This gear turns the steered drive unit of a driverless truck, ±90° about a vertical axis. It's clamped between the gearbox top, which has a spigot 69.95 mm in diameter and 4 mm high, and the inner ring of a slewing bearing with a 90 mm bore; twelve M8 screws on a 112 mm circle hold all three together. The bearing's outer ring, from 146 mm diameter outwards, stands still in the same plane as the inner one. Both the servo's pinion and an encoder's have module 3, 18 teeth and a 20° pressure angle; the servo pinion gives 64 Nm, 140 at peak, and the drive needs 320 and 700. An inductive switch above, 118 mm from the axis, must find straight ahead, and a wall stands 165 mm from the axis. Build 100 a year.

The drive needs five times the pinion's torque, so the gear has 90 teeth. At module 3 its tips lie on 276 mm, 27 mm short of the wall.

At the peak, 700 Nm / 0.135 m = 5.2 kN acts on a tooth. With a 25 mm face that's 5,200 / (25 × 3 × 0.44) = 158 MPa, comfortable for quenched and tempered 42CrMo4. The blank is sawn from round bar, rough-turned, quenched and tempered, then turned to size. Only after that are the pilots ground and the gear drilled and hobbed, true to its bore, so the heat can't warp the teeth and eat up their 0.2 mm of backlash.

The 70 mm bore centres the gear on the gearbox. An 89.95 mm pilot, 4 mm high, enters the bearing, so both parts share the gear's axis. A land of 138 mm diameter stands 2 mm proud. Only the inner ring rests on it, and the still outer ring clears the gear by 2 mm.

A 16 mm hole at 118 mm radius is what the switch sees straight ahead.

The part in CadQuery (millimetres):

```python
"""Ring gear."""

from math import atan2, cos, pi, radians, sin, sqrt, tan
import cadquery as cq

DRIVE_Y = 1430
CASE_TOP = 317
GEAR_T = 25
SLEW_Z = CASE_TOP + GEAR_T + 2
SLEW_BORE = 90
SLEW_RACE = 146
INNER_PCD = 112
SLEW_SCREWS = 12  # in each ring of the RU148G
MODULE = 3
RING_TEETH = 90
BACKLASH = 0.2
HOME_AT = (-118, DRIVE_Y)
RING_BORE = 70
RING_PILOT = 4
CLEAR = {3: 3.4, 4: 4.5, 5: 5.5, 6: 6.6, 8: 9, 10: 11, 12: 13.5, 16: 17.5}


def gear_outline(teeth):
    """Involute teeth of 20 degrees; one tooth stands on +x."""
    pitch = MODULE * teeth / 2
    base, root, tip = pitch * cos(radians(20)), pitch - 1.25 * MODULE, pitch + MODULE

    def half_angle(r):
        roll = sqrt(max((r / base) ** 2 - 1, 0))
        return (pi * MODULE - BACKLASH) / (4 * pitch) + tan(radians(20)) - radians(20) - roll + atan2(roll, 1)

    def spot(r, k, s):
        angle = 2 * pi * k / teeth + s * half_angle(r)
        return r * cos(angle), r * sin(angle)

    radii = [root + (tip - root) * f for f in (0, 0.15, 0.4, 0.7, 1)]
    shape = cq.Workplane("XY").moveTo(*spot(root, 0, -1))
    for k in range(teeth):
        shape = (
            shape.spline([spot(r, k, -1) for r in radii[1:]], includeCurrent=True)
            .threePointArc(spot(tip, k, 0), spot(tip, k, 1))
            .spline([spot(r, k, 1) for r in radii[-2::-1]], includeCurrent=True)
            .threePointArc(spot(root, k + 0.5, 0), spot(root, k + 1, -1))
        )
    return shape.close()


pilot = SLEW_BORE - 0.05

gear = (
    gear_outline(RING_TEETH)
    .extrude(GEAR_T)
    .faces(">Z").workplane()
    .circle((SLEW_RACE - 8) / 2)
    .extrude(SLEW_Z - CASE_TOP - GEAR_T)
    .faces(">Z").workplane()
    .circle(pilot / 2)
    .extrude(RING_PILOT)
    .faces(">Z").edges()
    .chamfer(1)
)
gear = gear.faces(">Z").workplane().hole(RING_BORE)
gear = gear.faces("<Z").edges(cq.selectors.RadiusNthSelector(0)).chamfer(1)
gear = (
    gear.faces(">Z").workplane()
    .polarArray(INNER_PCD / 2, 0, 360, SLEW_SCREWS)
    .circle(CLEAR[8] / 2)
    .cutThruAll()
)
# the home switch sees this hole straight ahead
gear = gear.faces(">Z").workplane().pushPoints([(HOME_AT[0], 0)]).circle(16 / 2).cutThruAll()

result = gear
```
